This lower body half of a 650 g camera quadcopter carries everything else; 50,000 a year, used outdoors. Heights count from the seam, stations along four diagonal arms from the centre; x points to the craft's left, y to its tail.
Interfaces on each arm: leg screw at station 66, height −15.5, pulled with 180 N in a hard landing; lamp lens, 29 × 10 mm, at 113, and its board's screw at 93.5; rotor axis at 186.7, lifting 2.9 N, its holder screwed 5 mm inboard and 16 mm to each side, and set on pegs 6 mm outboard and 8.5 mm to each side; guard screw at 214.2. Screws from below reach the upper shell at 86 and 134 and at x = ±47, and the pod covers at 150 and 204.3. Their joint faces lie at height 8 at station 86, at 6 at x = ±47, and at 0 elsewhere.
In the middle: flight board and battery guide, seated at height −7.3 on screws at (±26, ±29); a battery cartridge 38.8 mm wide, between heights −36 and −13.3, entering from the tail, with a key 1.2 mm high on its top at x = 10 and a latch that catches behind the mouth's upper edge; its connector on screws at (±9, −44.8); a camera port board at (25.5, −4), on screws 8 mm before and behind its centre; and, below, a camera yoke on runners 21.7 mm across and 18 mm long, centred at y = −30, and held by a barb at y = −16.3.

So many fixed points on one piece, 50,000 times a year, call for an ABS moulding. Walls are 1.3 mm, thickening to 2.55 mm at the seam to carry the lip. Ribs are 0.9 mm at their crests, but draft brings the tallest, the cartridge's stops, to 1.25 mm at the root. That is nearly the wall, so sink marks will show underneath, and the mould needs a fine spark-eroded texture there to mask them. Corners inside the shell are rounded by 0.5 mm. Outside, the roots of the leg sockets, the guard lugs, the frame round the battery's mouth, the camera rails' outer sides and the two teeth for the yoke's barb are drawn sharp, and must be rounded by 0.5 mm too before the mould is cut.

The leg's 180 N decides the ribbing. Two gussets cross at its boss. One runs along the arm from a cross rib at station 56.5 to the screw well at 86, the other across to the arm's walls, so the thin skin doesn't take the pull alone.

The screws for the upper shell and pod covers sit in deep wells, open from below, so all 18 can be the same 8 mm screw. A lip 1.2 mm high round the seam locates the covers.

The belly is a box 38 mm deep, and one slide forms its mouth for the battery. Two low ribs carry the cartridge, and their raised ends stop it. The camera rails need no slide, because steel reaches through windows in the floor to form the upper side of their lips. Ribs across the arms have notches that keep the leads beside the wells.

The model, in build123d:

```python
"""Lower shell."""

import math
from functools import cache
from build123d import *

SPAN = 264  # between neighbouring rotors
ARM = SPAN / math.sqrt(2)
ARMS = (-45, 45, 135, 225)  # front left, rear left, rear right, front right, as the craft flies
WALL, RIB, DRAFT, SHUT_DRAFT = 1.3, 0.9, 0.7, 3
ROOT_R, CORNER_R = 0.5, 0.8  # inside corners: within the shell, and outside where the belly meets the arms
LEDGE, LIP_OUT, LIP_IN, LIP_HIGH = 2.55, 1.55, 2.45, 1.2  # lip joint
WAIST, WAIST_SWEEP, NECK, POD_R = 57, 12, 142, 23
POD_CENTRE = ARM - 1.5
DOME, KEEL, DRUM = (0.42, 0.8, 0.92, 0.52), (0.5, 0.92, 1, 0.58), (0.66, 0.8, 1, 0.62)
BACK_ROWS = ((0, WAIST, 29, DOME), (70, 24, 25, DOME), (94, 22, 19, DOME), (120, 14.5, 15, DOME), (NECK, 14, 12, DOME))
COVER_ROWS = ((NECK, 14, 12, DOME), (151, 14, 12, DOME), (158, 19, 27, DRUM), (170, POD_R, 27, DRUM), (POD_CENTRE, POD_R, 27, DRUM))
KEEL_ROWS = ((0, WAIST, -22, KEEL), (70, 24, -21, KEEL), (94, 22, -16, KEEL), (120, 14.5, -12, KEEL), (NECK, 14, -12, KEEL))
BOWL_ROWS = ((NECK, 14, -12, KEEL), (151, 14, -12, KEEL), (158, 19, -19, KEEL), (170, POD_R, -19, KEEL), (POD_CENTRE, POD_R, -19, KEEL))
PILOT = 1.6
BOSS = 4.2
WELL, WELL_BORE, WELL_HOLE, WELL_FLOOR, PILOT_DEEP = 6.6, 4.4, 2.6, 1.5, 7.8
ARM_WELLS = ((86, 8), (134, 0))  # station, height of the joint face
WAIST_WELL = (47, 6)
COVER_WELLS = (150, ARM + 17.6)
ROOT_RIB, ROOT_RIB_TOP, SIDE_RIBS, WIRE_LANE, WIRE_Z = 56.5, -8, (104, 118), 6.5, -2.4
PEG = 2
BELLY_WIDE, BELLY_LONG, BELLY_CORNER, BELLY_EDGE, BELLY_Z = 72, 106, 22, 7, -38
BAY_WIDE, BAY_FLOOR, BAY_MOUTH, BAY_RIBS, BAY_RAILS, BAY_RAIL_END = 39.6, -36, 54.5, (-20, 10), 15, 43
PACK = (35, 85, 18)
SWELL = 2.5
CASE_FRONT = -40.5
CASE_WALL = 1.1
PACK_Z = BAY_FLOOR + CASE_WALL
CASE_RIM = PACK_Z + PACK[2] + SWELL
CASE_RIB = CASE_RIM - 2  # top of the stops before the cartridge
BAY_ROOF = CASE_RIM + CASE_WALL + 0.3
CASE_KEY_X = 10
CASE_KEY_HIGH = 1.2
XT30 = (10.2, 5.2)
XT30_Z = CASE_RIM - 0.1 - XT30[1] / 2
INLET_LONG = 8
INLET_GAP = 0.3
INLET_EARS = 9
INLET_Y, INLET_Z = CASE_FRONT - INLET_GAP - INLET_LONG / 2, XT30_Z - XT30[1] / 2
BOARD_Z = -6
BOARD_HOLES = [(x * 26, y * 29) for x in (-1, 1) for y in (-1, 1)]
BOARD_POST = BOARD_Z - WALL
PH3 = (7.9, 4.5, 6, 8, 2)
LENS_AT, LENS_LONG, LENS_WIDE, LENS_SEAT, LENS_FLANGE = 113, 29, 10, -9, 1.2
LIGHT_SCREW = 93.5
LIGHT_Z = LENS_SEAT + LENS_FLANGE + 0.15
MODULE = 0.5
PINION_TEETH = 10
GEAR_TEETH = 57
MOTOR_X = -MODULE * (PINION_TEETH + GEAR_TEETH) / 2
FLANGE = 1.6
HOLDER_EARS, HOLDER_PEGS = (-5, 16), (6, 8.5)
GUARD_EYE = 27.5
GUARD_PEGS = 7
LEG_AT = 66
LEG_TOP = -15.5
LEG_SOCKET = -22
LEG_ROWS = ((-8, 20, 10), (-8, 20, 10), (-4, 19, 10), (29, 8, 3.5), (35, 10, 4.5), (40, 13, 5), (51, 17, 9), (52, 14, 6.5))
RAIL_X, RAIL_LIP, RAIL_Y, RAIL_LONG, RAIL_GAP = 11, 2, -30, 18, 1.7
CATCH_Y = -16.5
CATCH_WIDE = 8
RAIL_MIDDLE, RAIL_BOTTOM = RAIL_X - RAIL_LIP / 2 + WALL / 2, BELLY_Z - RAIL_GAP - 1
BELLY_PORT = (25.5, -4)
PORT_SCREWS = 8
PORT_Z = BELLY_Z + PH3[2]
PORT_HOLES = [(BELLY_PORT[0], BELLY_PORT[1] + side * PORT_SCREWS) for side in (-1, 1)]


def tan(degrees):
    return math.tan(math.radians(degrees))


def post(x, y, d, root, tip, draft=DRAFT):
    """A round post or core pin along z, d across at its tip."""
    high = abs(tip - root)
    plane = Plane((x, y, root), x_dir=(1, 0, 0), z_dir=(0, 0, tip - root))
    return Solid.make_cone(d / 2 + high * tan(draft), d / 2, high, plane) if draft else Solid.make_cylinder(d / 2, high, plane)


def pilot(x, y, mouth, floor):
    """The pilot hole of a thread-forming screw."""
    return post(x, y, PILOT - 0.12, mouth, floor, 0.55)


def pad(x, y, long, wide, r, root, tip, draft=DRAFT):
    """A rib, pad or pocket along z, long by wide at its tip, with corners of radius r."""
    grow = abs(tip - root) * tan(draft)
    long, wide, radius = long + 2 * grow, wide + 2 * grow, r + grow
    with BuildPart() as part:
        with BuildSketch(Plane((x, y, root))):
            if 2 * radius > min(long, wide) - 1e-6:
                SlotOverall(max(long, wide), min(long, wide), rotation=90 * (wide > long))
            elif r:
                RectangleRounded(long, wide, radius)
            else:
                Rectangle(long, wide)
        face, way = part.pending_faces[0], Vector(0, 0, tip - root)
        add(Solid.extrude_taper(face if tip > root else -face, way, draft) if draft else Solid.extrude(face, way))
    return part.part.solid()


def box(x0, x1, y0, y1, z0, z1):
    return Solid.make_box(abs(x1 - x0), abs(y1 - y0), abs(z1 - z0), Plane((min(x0, x1), min(y0, y1), min(z0, z1))))


def sharp_edges(shape, inside=True):
    """The sharp inside corners of a shape, or its sharp outside edges. The outside edges of a core leave inside corners in the piece."""
    faces, found = {}, ShapeList()
    for face in shape.faces():
        for edge in face.edges():
            neighbour = faces.setdefault(edge, face)
            if neighbour is not face:
                first, second = (side.normal_at(edge @ 0.5) for side in (neighbour, face))
                if first.get_angle(second) > 35 and (first.cross(second).dot(edge % 0.5) > 0) == inside:
                    found.append(edge)
    return found


def level(edge, low, high=None):
    """Whether an edge lies level at one height, or between two."""
    heights = [(edge @ share).Z for share in (0, 0.3, 0.6, 1)]
    return max(heights) - min(heights) < 1e-3 and low - 1e-3 < heights[0] < (low if high is None else high) + 1e-3


def on_arms(shapes):
    return [shape.rotate(Axis.Z, turn) for turn in ARMS for shape in shapes]


def both_sides(shapes, plane=Plane.XZ):
    return [*shapes, *(shape.mirror(plane) for shape in shapes)]


def along_y(shape):
    """Lays a feature that was drawn along z along y; its y becomes -z."""
    return shape.rotate(Axis.X, -90)


def half_section(spine, rim, high, form, wall, ledge):
    """Control points from the spine out to the seam, sunk by the wall, and by the ledge at the seam."""
    flat, shoulder, full, flank = form
    way, wide = (rim - spine).normalized(), (rim - spine).length
    lean = tan(SHUT_DRAFT) * flank * abs(high)
    high -= math.copysign(1, high) * wall
    places = ((0, 1), (flat * wide, 1), (shoulder * wide - wall, full), (wide - lean - ledge, flank), (wide - ledge, 0))
    return [spine + way * out + Vector(0, 0, high * up) for out, up in places]


def arm_net(rows, wall, ledge):
    """Half an arm, from the waist to the neck. It leaves the waist square, so that neighbouring arms blend."""
    _, wide, high, form = rows[0]
    waist = half_section(Vector(), Vector(1, 1).normalized() * wide, high, form, wall, ledge)
    sweep = [point + Vector(WAIST_SWEEP, -WAIST_SWEEP) for point in waist]
    sweep[0] = Vector(sweep[1].X, 0, sweep[1].Z)
    return [waist, sweep, *(half_section(Vector(a, 0), Vector(a, w), h, f, wall, ledge) for a, w, h, f in rows[1:])]


def pod_net(rows, wall, ledge):
    """Half a pod, from the neck to its centre. Where it flares, the inside follows further out."""
    shifts = (0, 0.6 * wall, 1.2 * wall, 0.6 * wall, 0)
    return [half_section(Vector(a + s, 0), Vector(a + s, w), h, f, wall, ledge) for (a, w, h, f), s in zip(rows, shifts)]


@cache
def skin(side, wall=0.0, ledge=None):
    """The solid X with its four pods above (1) or below (-1) the seam; with a wall, the room inside it."""
    arm_rows, pod_rows = (BACK_ROWS, COVER_ROWS) if side > 0 else (KEEL_ROWS, BOWL_ROWS)
    arm, pod = arm_net(arm_rows, wall, ledge or wall), pod_net(pod_rows, wall, ledge or wall)
    nose = Face.revolve(Edge.make_bezier(*pod[-1]), -90, Axis((POD_CENTRE, 0, 0), (0, 0, 1)))
    sheet = Shell(on_arms(both_sides([Face.make_bezier_surface(arm), Face.make_bezier_surface(pod), nose])))
    rim = Wire([edge for edge in sheet.edges() if abs(edge.center().Z) < 1e-4])
    return Solid(Shell([*sheet.faces(), Face(rim)])).fix()


def seam_face(inset):
    return skin(-1, WALL, inset).faces().filter_by(GeomType.PLANE)[0]


def shell_wells():
    """x, y and height of the joint face of the ten screws between the shells."""
    on_arm = [(*tuple(Vector(a, 0).rotate(Axis.Z, turn))[:2], z) for turn in ARMS for a, z in ARM_WELLS]
    return on_arm + [(side * WAIST_WELL[0], 0, WAIST_WELL[1]) for side in (-1, 1)]


def all_wells():
    return shell_wells() + [(*tuple(Vector(a, 0).rotate(Axis.Z, turn))[:2], 0) for turn in ARMS for a in COVER_WELLS]


def belly(wall=0.0):
    with BuildPart() as part:
        add(pad(0, 0, BELLY_WIDE - 2 * wall, BELLY_LONG - 2 * wall, BELLY_CORNER - wall, 0 if wall else -2, BELLY_Z + wall, 2))
        fillet(part.faces().sort_by(Axis.Z)[0].edges(), BELLY_EDGE - wall)
    return part.part.solid()


def leg_section(back, deep, half, z):
    """Control points of a leg's D-shaped section, from one back corner round to the other."""
    side = ((0, 1), (0.55, 0.96), (1.08, 0.85))
    return [Vector(back + deep * x, half * y, z) for x, y in (*side, (1.12, 0), *((x, -y) for x, y in side[::-1]))]


def leg_seat(grow, z0, z1, spread):
    """The leg's top section, grown all round, and spreading by so much from z0 to z1."""
    back, deep, half = LEG_ROWS[0]
    rings = [leg_section(LEG_AT + back - g, deep + 2 * g, half + g, z) for g, z in ((grow, z0), (grow + spread, z1))]
    return Solid.make_loft([Wire([Edge.make_bezier(*ring), Edge.make_line(ring[-1], ring[0])]) for ring in rings], ruled=True)


def bay_mouth():
    """The opening that the battery slides through, with a notch for its key."""
    root, tip = BAY_MOUTH + 25, BAY_MOUTH - 11
    mouth = pad(0, -(BAY_FLOOR + BAY_ROOF) / 2, BAY_WIDE, BAY_ROOF - BAY_FLOOR, 0.8, root, tip, 0.6)
    return along_y(mouth.fuse(pad(CASE_KEY_X, -BAY_ROOF, 2.4, 2 * CASE_KEY_HIGH, 0.4, root, tip, 0.6)))


def rail_windows():
    """The steel that reaches through the floor to form the upper side of each camera rail's lip."""
    return [pad(side * (RAIL_X - RAIL_LIP / 2 - 0.1), RAIL_Y, RAIL_LIP + 0.2, RAIL_LONG, 0, BELLY_Z + 3, BELLY_Z - RAIL_GAP, SHUT_DRAFT) for side in (-1, 1)]


def port_window():
    """The camera's socket looks through it; it leads in from inside."""
    return pad(*BELLY_PORT, PH3[1] + 0.8, PH3[0] + 0.8, 0.3, BELLY_Z + WALL + 0.2, BELLY_Z, 8)


def lower_pockets():
    """What is sunk into the lower shell from outside."""
    wells = [post(x, y, WELL_BORE, -30, z - WELL_FLOOR) for x, y, z in all_wells()]
    pedestals = [post(x, y, WELL_BORE, BELLY_Z - 1, BOARD_Z - PILOT_DEEP - 1.5) for x, y in BOARD_HOLES]
    on_arm = [leg_seat(0.15, LEG_TOP, LEG_SOCKET - 1, 0.35), pad(LENS_AT, 0, LENS_LONG + 0.3, LENS_WIDE + 0.3, LENS_WIDE, -22, LENS_SEAT, 1)]
    return wells + pedestals + on_arms(on_arm)


def well_wall(x, y, root, tip):
    """The outside of a screw well, set out from the centre of the craft."""
    return post(0, math.hypot(x, y), WELL, root, tip).rotate(Axis.Z, math.degrees(math.atan2(-x, y)))


def lower_fittings():
    """Wells, bosses, seats and ribs inside the lower shell."""
    ear_x, ear_y = HOLDER_EARS
    on_arm = [leg_seat(1.45, LEG_TOP + WALL, -25, 0.3), post(LEG_AT, 0, BOSS, LEG_TOP, LEG_TOP + PILOT_DEEP),
              pad(LENS_AT, 0, LENS_LONG + 3.4, LENS_WIDE + 3.4, LENS_WIDE, -22, LENS_SEAT), post(LIGHT_SCREW, 0, BOSS, -22, LIGHT_Z),
              pad(ROOT_RIB, 0, RIB, 80, 0, -25, ROOT_RIB_TOP, 0.5)]
    # two gussets cross at the leg's boss, and carry its pull to the root rib, the first well and the arm's walls
    well = ARM_WELLS[0][0]
    on_arm += [pad((ROOT_RIB + well) / 2, 0, well - ROOT_RIB, RIB, 0, -25, ROOT_RIB_TOP, 0.5), pad(LEG_AT, 0, RIB, 66, 0, -25, ROOT_RIB_TOP, 0.5)]
    for station, _ in ARM_WELLS:
        lanes = [pad(station, side * WIRE_LANE, 4, 3.6, 0, 1, WIRE_Z - 1.2, 2) for side in (-1, 1)]
        on_arm += pad(station, 0, RIB, 56, 0, -22, -0.5, 0.5).cut(*lanes).solids()
    on_arm += both_sides([*(pad(station, 20, RIB, 21, 0, -20, -0.5, 0.5) for station in SIDE_RIBS),
                          post(ARM + ear_x, ear_y, BOSS, -20, 0), pad(ARM + ear_x, ear_y + 4.5, RIB, 6, 0, -20, -1, 0.5),
                          post(ARM + HOLDER_PEGS[0], HOLDER_PEGS[1], 3, -20, 0)])
    wells = [well_wall(x, y, -25, z) for x, y, z in all_wells()]
    pedestals = [post(x, y, WELL, BELLY_Z, BOARD_Z - PILOT_DEEP - 0.3) for x, y in BOARD_HOLES] + [post(x, y, BOSS, BOARD_Z - PILOT_DEEP - 1, BOARD_POST) for x, y in BOARD_HOLES]
    bay = both_sides([*(pad(BAY_WIDE / 2 + 10, y, 20, RIB, 0, BELLY_Z, -23, 0.5) for y in BAY_RIBS),
                      post(INLET_EARS, INLET_Y, BOSS, BELLY_Z, INLET_Z),
                      pad(INLET_EARS, INLET_Y - 6, RIB, 9, 0, BELLY_Z, INLET_Z - 2, 0.5)], Plane.YZ)
    # the cartridge slides on two rails, and stops on their raised ends just past its latch, before its socket meets the connector
    rail = pad(BAY_RAILS, BAY_RAIL_END - BELLY_LONG / 2, RIB, BELLY_LONG, 0, BELLY_Z, CASE_RIB, 0.5)
    rails = both_sides([rail.cut(pad(BAY_RAILS, CASE_FRONT + BELLY_LONG / 2, 4, BELLY_LONG, 0, CASE_RIM, BAY_FLOOR, 0.5))], Plane.YZ)
    port = [post(x, y, BOSS, BELLY_Z, PORT_Z) for x, y in PORT_HOLES]
    return on_arms(on_arm) + wells + pedestals + bay + rails + port


def lower_holes():
    """Pilot and clearance holes, four air slots in each pod's floor, and the camera's port."""
    ear_x, ear_y = HOLDER_EARS
    through = [post(x, y, WELL_HOLE, z + 1, z - WELL_FLOOR - 0.5, 0) for x, y, z in all_wells()]
    on_arm = [pilot(LIGHT_SCREW, 0, LIGHT_Z + 1, LIGHT_Z - 6.5), pilot(LEG_AT, 0, LEG_TOP - 0.5, LEG_TOP + PILOT_DEEP + 1),
              pilot(ARM + GUARD_EYE, 0, 1, -PILOT_DEEP - 1), *both_sides([pilot(ARM + ear_x, ear_y, 1, -13)]),
              *(pad(ARM + MOTOR_X + 4 + 4 * k, 0, 1.8, 8, 1, -22, -15, 1) for k in range(4))]
    board = [pilot(x, y, BOARD_Z + 1, BOARD_Z - PILOT_DEEP) for x, y in BOARD_HOLES]
    inlet = [pilot(side * INLET_EARS, INLET_Y, INLET_Z + 1, INLET_Z - 12) for side in (-1, 1)]
    port = [port_window(), *(pilot(x, y, PORT_Z + 1, BELLY_Z + 1) for x, y in PORT_HOLES)]
    return through + on_arms(on_arm) + board + inlet + port


with BuildPart() as room:
    add([skin(-1, WALL, LEDGE), belly(WALL)])
    add(lower_fittings(), mode=Mode.SUBTRACT)
    fillet([edge for edge in sharp_edges(room.part, False) if not level(edge, ROOT_RIB_TOP, 0)], ROOT_R)
with BuildPart() as lip:
    add(Solid.extrude(Face(seam_face(LIP_OUT).outer_wire(), [seam_face(LIP_IN).outer_wire()]), (0, 0, LIP_HIGH)))
    add(on_arms([box(ARM + 12, ARM + 25, -GUARD_PEGS - 2, GUARD_PEGS + 2, -1, 2)]), mode=Mode.SUBTRACT)
with BuildPart() as shell:
    add([skin(-1), belly()])
    fillet(sharp_edges(shell.part), CORNER_R)
    add(pad(0, BAY_MOUTH - 8, BAY_WIDE + 3.4, 16, 1.5, -9, BELLY_Z))
    # sockets for the legs and lugs for the guards
    add(on_arms([leg_seat(1.4, LEG_SOCKET, LEG_TOP + 1, 0.4), post(ARM + GUARD_EYE, 0, 5.6, 0, -PILOT_DEEP + 1), pad(ARM + 23, 0, 6, 3, 0, 0, -5)]))
    add(room.part, mode=Mode.SUBTRACT)
    add(lip.part)
    add([well_wall(x, y, 0, z) for x, y, z in all_wells() if z])
    add(on_arms(both_sides([post(ARM + HOLDER_PEGS[0], HOLDER_PEGS[1], PEG - 0.2, 0, FLANGE + 0.6, 1)])))
    # rails for the camera, closed at their back ends
    add([pad(side * RAIL_MIDDLE, RAIL_Y + 0.8, RAIL_LIP + WALL, RAIL_LONG + 1.2, 0, BELLY_Z, RAIL_BOTTOM) for side in (-1, 1)])
    # two teeth, behind which the yoke's barb catches
    add([pad(side * CATCH_WIDE / 4, CATCH_Y - 3, 1.2, 6, 0, BELLY_Z, RAIL_BOTTOM) for side in (-1, 1)])
    add([*lower_pockets(), bay_mouth(), *rail_windows()], mode=Mode.SUBTRACT)
    add(lower_holes(), mode=Mode.SUBTRACT)

result = shell.part
```
